- A lamp's flat mains cord, 6.8 x 3.4 mm, slides up to 227 mm through the base when the height is changed. This part steers it from the upright pipe to the back and keeps it off rough iron and the metal skirt.
- Datum: the underside of the ballast weight, on the pipe's axis; y runs to the back.
- The weight has a channel along y, 15 mm wide at the datum, 7 mm high, its walls leaning in 6 degrees. It opens into a round well of 38 mm diameter.
- The pipe's nut ends 8.3 mm above the datum, with a bell mouth.
- The skirt stands from y = 66.3 to 68.5 mm. Its notch is open below, 6 mm high and 12.3 mm wide at the top.
- A flat plate closes the datum plane out to y = 65.5 mm and holds this part up.
- The cord may be tugged sideways where it leaves.
- Needed: 3,000 a year.

The cord has to slide easily on something smooth that also insulates, in a shape with a curve and a hooked end. That suits a moulding in nylon (PA6).

It starts as an open trough, 12 mm wide and 6 mm high, with a floor of 1.2 mm and walls of 1.3 to 1.5 mm. It fits the weight's channel with room for the casting's roughness. Toward the axis the floor curves up through 45 degrees, which starts the cord's middle on a 17 mm radius toward the nut's bell mouth. The walls are cut off 0.2 mm below the nut.

A bridge over the trough keeps the cord off the iron when the lamp is raised. The cord is then pulled tight across the inside of the bend, and without the bridge the straight line from the nut (8.3 mm up) to the arch's roof (5 mm up) runs about 0.7 mm too high to clear the iron edge where the well meets the channel (y = 18.3 mm, 7 mm up), which can wear through the insulation. The bridge reaches from y = 18 to 28 mm, just past the bend. It is 1 mm thick, with its underside 5 mm above the datum and its lower edges rounded to 0.8 mm, and it holds the tight cord about 1.9 mm below the iron edge. The floor is left out beneath it, so that the mould still pulls straight; the walls there are 1.2 mm thick, and the floor's edges at the gap are bevelled. The cord is threaded through before its plug is fitted.

At the skirt the trough becomes an arch that lines the notch, leaving a way 9.2 mm wide and 5 mm high for the cord. A sideways tug presses the arch's wall against the skirt, so the metal takes the load. An 18 mm ear on each side of the skirt stops the guide sliding in or out, and the plate below holds it up. No screw is needed. The arch is open underneath, and its walls have 1 degree of draft for a straight pull from the mould.

The model, in FreeCAD:

```python
"""Cord guide. A trough that curves up under the nut, with a bridge that holds the cord down. Its arch lines the skirt's notch, with an ear on each side of the skirt."""

import math

import FreeCAD as App
import Part
from FreeCAD import Vector

FOOT_H = 12.5
PAD_T = 1
SHELL_H = 14
SKIRT_W = 137
WALL = 2.5
ROOM_W = 132.5
WEIGHT_H = 17.5
WELL_H = 12.5
CHUTE_W, CHUTE_WALL, SWEEP_R, SWEEP = 12, 1.2, 17, 45  # the cord slides round this bend and out at the back as the stem goes down
ARCH_FROM, ARCH_TO, ARCH_T, EAR_W = 63, 72, 1, 18  # the guide's mouth, in a notch of the skirt
BRIDGE_FROM, BRIDGE_TO = 18, 28  # keeps a tight cord off the weight's iron edge
NUT_H = 3
LOCK_WASHER_T = 1.2
CORE_D = 3.4
Z_SHELL = PAD_T + FOOT_H
Z_WEIGHT = Z_SHELL + SHELL_H - WALL - WEIGHT_H
Z_WELL = Z_WEIGHT + WELL_H
Z_NUT = Z_WELL - LOCK_WASHER_T - NUT_H
Z_CORD = Z_WEIGHT + CHUTE_WALL + CORE_D / 2
LEAN = math.tan(math.radians(1))  # draft of the walls


def prism(points, direction):
    """A closed outline, extruded."""
    return Part.Face(Part.makePolygon(points + points[:1])).extrude(direction)


def drafted(outline, height):
    """A prism on a counterclockwise, square-cornered outline, its walls leaning in towards the top."""
    corners = [Vector(x, y, 0) for x, y in outline]
    up = Vector(0, 0, height)
    wedges, cones = [], []
    for i, corner in enumerate(corners):
        before = corner - corners[i - 1]
        along = corners[(i + 1) % len(corners)] - corner
        inward = up.cross(along).normalize() * (height * LEAN)
        wedges.append(prism([corner, corner + up, corner + up + inward], along))
        if before.cross(along).z < 0:
            # the draft runs round an inner corner as a quarter of a cone
            cone = Part.makeCone(0, height * LEAN, height, corner, Vector(0, 0, 1), 90)
            cone.rotate(corner, Vector(0, 0, 1), math.degrees(math.atan2(inward.y, inward.x)))
            cones.append(cone)
    solid = prism(corners, up).cut(wedges)
    if cones:
        solid = solid.cut(cones)
    return solid.removeSplitter()


def chute_room():
    """The cord's way under the guide's arch."""
    room_h = Z_SHELL - Z_WEIGHT - ARCH_T
    foot_x = CHUTE_W / 2 - CHUTE_WALL - 0.2
    top_x = foot_x - room_h * LEAN
    section = [(-foot_x, 0), (foot_x, 0), (top_x, room_h), (-top_x, room_h)]
    room = prism([Vector(x, ARCH_FROM, z) for x, z in section], Vector(0, ARCH_TO - ARCH_FROM, 0))
    top_edges = [
        e for e in room.Edges
        if e.CenterOfMass.z > room_h - 0.01 and abs(e.tangentAt(e.FirstParameter).y) > 0.9
    ]
    return room.makeFillet(1, top_edges)


h = Z_SHELL - Z_WEIGHT

# the trough's section, from the middle of its foot round to the middle of its floor
room_x = CHUTE_W / 2 - CHUTE_WALL - 0.2
floor_r = 0.6
floor_x = room_x - h * LEAN - floor_r / math.tan(math.radians(45.5))
half = [
    (CHUTE_W / 2, 0),
    (CHUTE_W / 2 - h * LEAN, h),
    (room_x - CHUTE_WALL * LEAN, h),
]
# the rounded corner, from the wall down to the floor
for angle in (1, 45.5, 90):
    a = math.radians(angle)
    half.append((floor_x + floor_r * math.cos(a), CHUTE_WALL + floor_r - floor_r * math.sin(a)))
right = [Vector(x, SWEEP_R, z) for x, z in half]
left = [Vector(-x, SWEEP_R, z) for x, z in half]
trough = Part.Face(Part.Wire(
    Part.makePolygon(right[:4]).Edges
    + [
        Part.Arc(right[3], right[4], right[5]).toShape(),
        Part.LineSegment(right[5], left[5]).toShape(),
        Part.Arc(left[5], left[4], left[3]).toShape(),
    ]
    + Part.makePolygon([left[3], left[2], left[1], left[0], right[0]]).Edges
))

# runs a little way into the arch
straight = trough.extrude(Vector(0, ARCH_FROM + CHUTE_WALL / 4 - SWEEP_R, 0))
bend_z = Z_CORD - Z_WEIGHT + SWEEP_R
bend = trough.revolve(Vector(0, SWEEP_R, bend_z), Vector(-1, 0, 0), SWEEP)
above = Part.makeBox(
    2 * CHUTE_W, 2 * SWEEP_R, SWEEP_R, Vector(-CHUTE_W, -SWEEP_R, Z_NUT - Z_WEIGHT - 0.2)
)

# the arch with its ears, one inside the skirt and one outside
ear_in, ear_out = ROOM_W / 2 - 0.3, SKIRT_W / 2 + 0.3
side = [
    (CHUTE_W / 2, ARCH_FROM),
    (CHUTE_W / 2, ear_in - 2 * CHUTE_WALL),
    (EAR_W / 2, ear_in - 2 * CHUTE_WALL),
    (EAR_W / 2, ear_in),
    (CHUTE_W / 2, ear_in),
    (CHUTE_W / 2, ear_out),
    (EAR_W / 2, ear_out),
    (EAR_W / 2, ear_out + 2 * CHUTE_WALL),
    (CHUTE_W / 2, ear_out + 2 * CHUTE_WALL),
    (CHUTE_W / 2, ARCH_TO),
]
arch = drafted(side + [(-x, y) for x, y in reversed(side)], h)

# the bridge, level with the arch's roof, its lower edges rounded for the cord
bridge_w = CHUTE_W - CHUTE_WALL
bridge = Part.makeBox(
    bridge_w, BRIDGE_TO - BRIDGE_FROM, ARCH_T, Vector(-bridge_w / 2, BRIDGE_FROM, h - ARCH_T)
)
lower_edges = [
    e for e in bridge.Edges
    if e.CenterOfMass.z < h - ARCH_T + 0.01 and abs(e.tangentAt(e.FirstParameter).x) > 0.9
]
bridge = bridge.makeFillet(0.8, lower_edges)

# the gap in the floor beneath it, a little longer, so that the mould's halves can meet on a slope
gap_from, gap_to = BRIDGE_FROM - 0.3, BRIDGE_TO + 0.3
gap_x = CHUTE_W / 2 - CHUTE_WALL
gap = drafted([(-gap_x, gap_from), (gap_x, gap_from), (gap_x, gap_to), (-gap_x, gap_to)], h)
# takes 0.5 off the floor's edges at the gap
bevel_x = CHUTE_W / 2 - 2 * CHUTE_WALL
bevel = prism(
    [
        Vector(-bevel_x, gap_from + 0.5, CHUTE_WALL - 1),
        Vector(-bevel_x, gap_to - 0.5, CHUTE_WALL - 1),
        Vector(-bevel_x, gap_to + 1, CHUTE_WALL + 0.5),
        Vector(-bevel_x, gap_from - 1, CHUTE_WALL + 0.5),
    ],
    Vector(2 * bevel_x, 0, 0),
)

guide = straight.fuse(bend).cut(above).fuse(arch).cut(chute_room())
guide = guide.cut(gap).cut(bevel).fuse(bridge).removeSplitter()

result = guide
Part.show(result)
```
